On a model rotor head, a small block slides on the mast and carries a rocking arm on its side face. The arm passes the swashplate's tilt to the flybar once a turn, at 45 Hz, and rocks up to 26° from level.

Take the pivot's axis and the block's side face as datum. The pivot is a bush 2.96 mm across that stands 4.1 mm out from the face. The block is 7 mm high, with the pivot at mid-height, and ends 2.4 mm beyond the pivot on one side. On that side, 9 mm from the pivot, a link's fork with a 2.7 mm gap is centred 3.6 mm inward of the face. Its pin is 2 × 6 mm and must stay fast in the arm. On the other side, 20.5 mm from the pivot, an M2 ball stud points inward. The fork pushes with 9 N at most, which the ball balances with 4 N.

There must be no perceptible slack. 240 a year.

The fork lies inward of the block's face and the ball stud's seat lies outside it, so a flat arm can't reach both. I crank the short end: a web between 4 and 6.4 mm from the pivot passes the end of the block and leads to a lug 4.95 mm further in. The block's edge is √(2.4² + 3.5²) = 4.24 mm from the pivot, and would meet a web that began at 3.7 mm when the arm had rocked 26°, its full swing. Begun at 4 mm, the web stays clear up to 36°.

The arm is 2.6 mm thick, which leaves 0.1 mm in the fork. A boss 5.2 mm across and 4 mm high gives it a long bearing on the bush, with 0.1 mm of end play. A 3 mm bore would be too loose: its 0.04 mm of play on the bush would become 0.04 × 29.5 / 9 = 0.13 mm at the ball, which can be felt. So the bore is 2.97 mm, measured after anodising, which leaves 0.03 mm at the ball. The pin's hole is reamed 0.01 mm under size for a press fit, and the long end is tapped M2 for the stud.

At the pivot, 4 N × 20.5 mm over 14.7 mm³ is 6 MPa, so slack and wear decide the sizes, not strength. Aluminium 6061-T6 is milled on a carrier, turned over to clear the crank, and anodised.

The part in CadQuery (millimetres):

```python
"""Washout arm. Rocks about z on a bush; its ball is at -x, and the pin of its link is pressed into the lug at +x.
The origin is on the pivot's axis, 0.05 mm out from the block's side face, and z points outward."""

import math
import cadquery as cq

METAL_PRESS = 0.01
BUSH_D, BUSH_PLAY = 2.96, 0.01  # the bore is measured after anodising
BOSS_D = 5.2
BOSS_L = 4
BASE_Y = 14.4  # the block's width; the mast's axis is in its middle
ARM_SHORT = 9
ARM_LONG = 20.5
ARM_T = 2.6
ARM_END_D = 4.4
CRANK, CRANK_BEVEL, LUG_Y = (4, 6.4), 2, 3.6  # the short end is cranked in, round the block, to a lug for its link, centred LUG_Y from the mast's axis
PIN_D = 2


def polar(radius, degrees):
    return radius * math.cos(math.radians(degrees)), radius * math.sin(math.radians(degrees))


def teardrop(plane, big, small, reach):
    """Two circles, the small one at x = reach, joined by their tangents."""
    lean = math.degrees(math.acos((big - small) / 2 / abs(reach)))
    way = math.copysign(1, reach)
    (ax, ay), (bx, by) = polar(big / 2, lean), polar(small / 2, lean)
    return (
        plane.moveTo(way * ax, ay)
        .threePointArc((-way * big / 2, 0), (way * ax, -ay))
        .lineTo(reach + way * bx, -by)
        .threePointArc((reach + way * small / 2, 0), (reach + way * bx, by))
        .close()
    )


ARM_Y = BASE_Y / 2 + 0.05
LUG_Z = LUG_Y - ARM_T / 2 - ARM_Y

short_end = teardrop(cq.Workplane("XY", origin=(0, 0, LUG_Z)), BOSS_D, ARM_END_D, ARM_SHORT).extrude(ARM_T - LUG_Z)
long_end = teardrop(cq.Workplane("XY", origin=(0, 0, LUG_Z)), BOSS_D, ARM_END_D, -ARM_LONG).extrude(ARM_T - LUG_Z)
side = (
    cq.Workplane("XZ")
    .polyline([(-2 * ARM_LONG, 0), (CRANK[0], 0), (CRANK[0], LUG_Z), (ARM_LONG, LUG_Z), (ARM_LONG, LUG_Z + ARM_T), (CRANK[1], LUG_Z + ARM_T),
               (CRANK[1], ARM_T - CRANK_BEVEL), (CRANK[1] - CRANK_BEVEL, ARM_T), (-2 * ARM_LONG, ARM_T)])
    .close()
    .extrude(BOSS_D, both=True)
)
boss = cq.Workplane("XY").circle(BOSS_D / 2).extrude(BOSS_L)

arm = (
    short_end.union(long_end)
    .intersect(side)
    .union(boss)
    .copyWorkplane(cq.Workplane("XY", origin=(0, 0, BOSS_L)))
    .pushPoints([(0, 0)])
    .hole(BUSH_D + BUSH_PLAY)
    .pushPoints([(-ARM_LONG, 0)])
    .hole(2)
    .pushPoints([(ARM_SHORT, 0)])
    .hole(PIN_D - METAL_PRESS)
)

result = arm
```
